Please design the removable side of a small electronics housing on a rover. The team opens it to reach the wiring.

The housing's open side is 120 mm wide and 189 mm high. Its upright corners are rounded to 4 mm, and the rounding should run on across the joint, with the outer face 2.5 mm beyond the housing's edge. Measured from the middle of the opening, four posts with 2.3 mm pilot holes stand at ±53.5 mm across and ±90 mm up. The posts reach 11 mm in from the upright edges.

A 5 mm camera lead lies in a 5 mm deep notch in the housing's top edge; this part must keep it there.

Two motor drivers inside give off heat, and the air outside is up to 40 °C, dry and dusty. The boards are varnished. There is no load beyond handling. We build one a year.

The cover has to close the side, let heat out and come off often. It is a flat PETG plate, 2.5 mm thick, printed lying down; for one piece, no tool pays.

Its outline follows the housing's 120 × 189 mm, with the long edges rounded to carry on the 4 mm corners. Four 3.4 mm holes meet the posts, for 2.9 mm tapping screws. The inner face is plain, so along the top edge it simply shuts the notch and keeps the camera's lead in it. The 5 mm lead just fills the 5 mm depth, so it is not squeezed and could still slide lengthwise; a cable tie drawn tight round it on each side of the housing's top wall stops that.

Four large triangular vents open over a third of the plate. Between them run diagonal bars about 25 to 29 mm wide, which tie the corners together and keep the thin plate from racking. The vents stop 12 mm or more from the upright edges, so they miss the screw posts. Open vents admit dust; that is accepted because the boards are varnished.

The part in CadQuery (millimetres):

```python
"""Housing cover, where it stands on the housing: x runs across from one upright edge and z up from the bottom edge, so the middle of the opening is at x = 60, z = 94.5.
The inner face lies at y = 45, the outer face at y = 47.5."""

import cadquery as cq

HOUSING = (120, 95, 189)
HOUSING_WALL = 2.5
COVER_Y = HOUSING[1] / 2 - HOUSING_WALL

HOUSING_VENTS = ([(42, 178), (106, 178), (106, 118)], [(12, 172), (78, 110), (12, 110)], [(12, 92), (80, 92), (12, 24)], [(106, 76), (106, 12), (40, 12)])
COVER_SCREWS = (
    cq.Workplane("XZ", origin=(HOUSING[0] / 2, HOUSING[1] / 2, HOUSING[2] / 2))
    .rarray(HOUSING[0] - 13, HOUSING[2] - 9, 2, 2)
    .circle(3.4 / 2)
    .extrude(HOUSING_WALL)
)


def housing_block():
    """The outside of housing and cover together."""
    length, width, height = HOUSING
    block = (
        cq.Workplane("XY", origin=(length / 2, 0, 0))
        .box(length, width, height, centered=(True, True, False))
        .edges("|Z")
        .fillet(4)
    )
    for vent in HOUSING_VENTS:
        block = block.cut(
            cq.Workplane("XZ").polyline(vent).close().extrude(width, both=True).edges("|Y").fillet(4)
        )
    return block


inside = cq.Workplane("XY", origin=(-1, COVER_Y - HOUSING[1], -1)).box(
    HOUSING[0] + 2, HOUSING[1], HOUSING[2] + 2, centered=False
)
cover = housing_block().cut(inside).cut(COVER_SCREWS)

result = cover
```
